In this gearmotor one gear has to turn right above the motor, over a fixed hood. z = 0 is the lower face of its wheel.

- Hood: 7 mm across up to z = 1.2, then a 3.9 mm boss up to z = 3.0, on which the gear rests. A 1.5 mm steel pin stands in the boss.
- Driven 12 : 36 by a nylon pinion, module 0.4, shift +0.3, centres 9.6 mm, z = 0 to 1.5.
- Drives a nylon wheel of 26 teeth at 12 : 26, module 0.5, shift -0.1, same centres, z = 6.5 to 8.7.
- Between z = 2.1 and 6.5 a neighbour leaves a radius of 5.5 mm.
- A stop above, at z = 8.9, must leave 0.2 mm of float.
- 0.038 N m at stall; up to 1,275 rpm, greased.
- Yearly need: 50,000.

The gear is shaped like a hat: wheel as brim, a hollow crown over the hood, and the pinion on top. It is moulded in one piece from acetal, because both mates are nylon.

The hollow is 7.8 mm across at its mouth, about 0.4 mm clear of the hood all round. The crown is 9.8 mm outside, within the 5.5 mm radius, and leaves a wall of about 1 mm. Rounded inside corners of 0.4 mm ease the step from brim to crown.

The pin is free only above z = 3.0. A hub inside the crown comes down to that level, so the bore is 5.7 mm long, 5.4 mm of it bearing. With 0.05 mm of play the gear cocks by about 0.5 degrees.

The wheel has a 1.5 mm face. The pinion is 2.8 mm long and ends at z = 8.7, which gives the float.

CAD program (CadQuery, mm):

```python
"""Second gear. Hat-shaped wheel over the hood with its pinion on top, on the end pin"""

from math import acos, cos, pi, radians, sin, tan
import cadquery as cq

BOTTOM_H = 4.7
MIDDLE_H = 17.7
DRAFT = 0.5  # degrees
WALL = 1.2
INSIDE_R = 0.4


class Teeth:
    def __init__(self, count, module, shift, backlash):
        self.count = count
        self.module = module
        self.shift = shift
        self.backlash = backlash

    @property
    def pitch_r(self):
        return self.count * self.module / 2

    @property
    def tip_r(self):
        return self.pitch_r + (1 + self.shift) * self.module

    @property
    def root_r(self):
        return self.pitch_r - (1.25 - self.shift) * self.module


def mesh(pinion, wheel, module, centres, shift, backlash):
    """A pinion with its profile shift, and the wheel whose own shift makes up the distance between their centres."""
    both_shifts = centres / module - (pinion + wheel) / 2
    return Teeth(pinion, module, shift, backlash), Teeth(wheel, module, both_shifts - shift, backlash)


PRESSURE_ANGLE = 20
PIN_CENTRES = 9.6
_, WHEEL_2 = mesh(12, 36, 0.4, PIN_CENTRES, shift=0.3, backlash=0.08)
PINION_2, _ = mesh(12, 26, 0.5, PIN_CENTRES, shift=0.3, backlash=0.1)
FACE_1, FACE_2, FACE_3, FACE_OUT = 1.2, 1.5, 2.2, 3.8  # face widths of the wheels
GEAR_GAP = 0.6
DECK_GAP, LEAD_IN = 0.3, 0.3
RUN_PLAY = 0.05
PIN_D = 1.5
HUB_D = 3.6
PINION_3_H, PINION_2_H = FACE_OUT + GEAR_GAP, FACE_3 + GEAR_GAP
HAT_D, HAT_ROOM_D = 9.8, 7.8  # gear 2 is a hat that covers the hood
DECK_DROP = 1.2
HOOD_H = 5.1
MIDDLE_Z = BOTTOM_H
TOP_Z = MIDDLE_Z + MIDDLE_H
DECK_Z = TOP_Z - DECK_DROP
GEAR_1_Z = DECK_Z + DECK_GAP
GEAR_2_Z = GEAR_1_Z + FACE_1 + GEAR_GAP
GEAR_3_Z = GEAR_2_Z + FACE_2 + GEAR_GAP
GEARS_TOP_Z = GEAR_3_Z + PINION_3_H + FACE_3


def gear_outline(teeth, z=0, turn=0):
    """Involute teeth with round roots; the first is turned by so many pitches from +x."""
    angle = radians(PRESSURE_ANGLE)
    base_r = teeth.pitch_r * cos(angle)
    foot_r = max(base_r, teeth.root_r + 0.25 * teeth.module)
    flank_r = (foot_r, (foot_r + teeth.tip_r) / 2, teeth.tip_r)
    pitch = 2 * pi / teeth.count
    thickness = teeth.module * (pi / 2 + 2 * teeth.shift * tan(angle)) - teeth.backlash / 2

    def half_tooth(r):
        lean = acos(base_r / r)
        return thickness / (2 * teeth.pitch_r) + tan(angle) - angle - tan(lean) + lean

    def polar(r, a):
        return r * cos(a), r * sin(a)

    outline = cq.Workplane("XY", origin=(0, 0, z)).moveTo(*polar(foot_r, turn * pitch - half_tooth(foot_r)))
    for k in range(teeth.count):
        middle = (k + turn) * pitch
        rising = [polar(r, middle - half_tooth(r)) for r in flank_r]
        falling = [polar(r, middle + half_tooth(r)) for r in reversed(flank_r)]
        outline = (
            outline.threePointArc(*rising[1:])
            .lineTo(*falling[0])
            .threePointArc(*falling[1:])
            .threePointArc(polar(teeth.root_r, middle + pitch / 2), polar(foot_r, middle + pitch - half_tooth(foot_r)))
        )
    return outline.close()


def drafted_round(z, d, height):
    """A boss or cored hole, d across at its root; it narrows upward, or downward if height is negative."""
    tip_r = d / 2 - abs(height) * tan(radians(DRAFT))
    direction = cq.Vector(0, 0, 1 if height > 0 else -1)
    return cq.Solid.makeCone(d / 2, tip_r, abs(height), cq.Vector(0, 0, z), direction)


height = GEARS_TOP_Z - GEAR_2_Z
crown, hub_foot = height - PINION_2_H, DECK_Z + HOOD_H - GEAR_2_Z
pin_bore = PIN_D + RUN_PLAY

# wheel and hat
gear = (
    gear_outline(WHEEL_2, turn=0.5)
    .extrude(FACE_2)
    .union(drafted_round(FACE_2, HAT_D, crown - FACE_2))
    .edges(cq.selectors.NearestToPointSelector((0, 0, FACE_2)))
    .fillet(INSIDE_R)
)

# pinion
gear = gear.union(gear_outline(PINION_2, z=crown).extrude(PINION_2_H))

# room for the hood, with the hub hanging from its ceiling
gear = (
    gear.cut(drafted_round(0, HAT_ROOM_D, crown - WALL))
    .edges(cq.selectors.NearestToPointSelector((0, 0, crown - WALL)))
    .fillet(INSIDE_R)
    .union(drafted_round(crown - WALL, HUB_D, hub_foot - crown + WALL))
)

# pin bore with a lead-in at its mouth
bore = cq.Workplane("XY", origin=(0, 0, hub_foot)).circle(pin_bore / 2).extrude(height - hub_foot)
lead_in = cq.Solid.makeCone(pin_bore / 2 + LEAD_IN, pin_bore / 2, LEAD_IN, cq.Vector(0, 0, hub_foot))
result = gear.cut(bore).cut(lead_in)
```
